In a toy excavator's bucket this wall joins the two sides and takes the whole pull of the arm. Heights count from the bucket's pivot. The sides are 2.5 mm thick and 37 mm apart inside, begin at −1.5 mm and curve over at 24 mm. Each offers a slot for a 6 mm tab at 6.5 mm and a 2 × 7 mm tapping screw at 15.5 mm. Two ears, 2.5 mm thick, come from behind with their centres 10.05 mm either side of the middle; each has 6 mm tabs at 4 and 16.5 mm, which pass through and are pinned inside. The bucket's roof begins with a 2.5 mm plate that rises at 30° from just inside the wall's top edge; a wall higher than 23.1 mm would hit it. A tab pulls with up to 11 N. It holds dry rice and is built without glue, 20,000 times a year.

All joints are tabs and screws at given heights, so the wall is a laser-cut rectangle of 2.5 mm plywood, 37 mm wide and 24 mm high, from −1.5 to 22.5 mm. That stays just under the sides' curve and 0.3 mm clear of the roof plate.

Four slots of 5.94 × 2.44 mm take the ears' tabs with a light press. The pins behind them bear on the face of the wall, so the pull goes into the wood and not into the fit.

Each end has one tab to locate the side and one slit for its screw. The slit is 1.5 mm wide, so a 2 mm screw bites on both flanks, and 4.8 mm deep, 0.3 mm more than the screw enters. The upper ear slots lie in line with the slits, and 2.4 mm of wood remains between them. That is the wall's weakest spot.

CAD program (OpenSCAD, mm):

```openscad
// Bucket back, lying flat: heights from the bucket's pivot run along x.

$fn = 96;
eps = 0.01;

T = 2.5; // modelling plywood
GRIP = 0.06; // a mortise is this much smaller than its tab
PLAY = 0.3; // side play of a piece that swings between two others
TAB = 6;
LEAD_IN = 0.4;
SLIT_W = 1.5; // a tapping screw enters an edge by a slit,
SLIT_SPARE = 0.3; // which runs on past its tip
POST_L = 18;
TAPPING_L = 7;
STICK_GAP = POST_L - 2 * T - 1;
EAR_GAP = STICK_GAP + 2 * T + 2 * PLAY;
EAR_TAB_Y = [4, 16.5];
BUCKET_GAP = 37;
MOUTH_Y = -1.5;
BACK_TOP = 22.5;
BACK_TAB_Y = 6.5;
BACK_SCREW_Y = 15.5;

module mortises(places, length) {
    for (at = places)
        translate(at)
            square([length - GRIP, T - GRIP], center = true);
}

// Tabs with a lead-in, which stand on an edge at these places and point along the heading.
module tabs(places, length, heading, reach = T) {
    half = length / 2;
    for (at = places)
        translate(at)
            rotate(heading)
                polygon([
                    [-eps, -half],
                    [reach - LEAD_IN, -half],
                    [reach, LEAD_IN - half],
                    [reach, half - LEAD_IN],
                    [reach - LEAD_IN, half],
                    [-eps, half]
                ]);
}

// Tabs at these x on both edges of a plate that spans a gap along y.
module side_tabs(places, gap, length = TAB) {
    for (side = [-1, 1])
        tabs([for (x = places) [x, side * gap / 2]], length, side * 90);
}

// Slits for screws, along y, in the edges at these places.
module slits(places, screw_length = TAPPING_L) {
    for (at = places)
        translate(at)
            square([SLIT_W, 2 * (screw_length - T + SLIT_SPARE)], center = true);
}

module back() {
    linear_extrude(height = T)
        difference() {
            union() {
                translate([MOUTH_Y, -BUCKET_GAP / 2])
                    square([BACK_TOP - MOUTH_Y, BUCKET_GAP]);
                side_tabs([BACK_TAB_Y], BUCKET_GAP);
            }
            slits([[BACK_SCREW_Y, -BUCKET_GAP / 2], [BACK_SCREW_Y, BUCKET_GAP / 2]]);
            mortises([for (x = EAR_TAB_Y, side = [-1, 1]) [x, side * (EAR_GAP + T) / 2]], TAB);
        }
}

back();
```
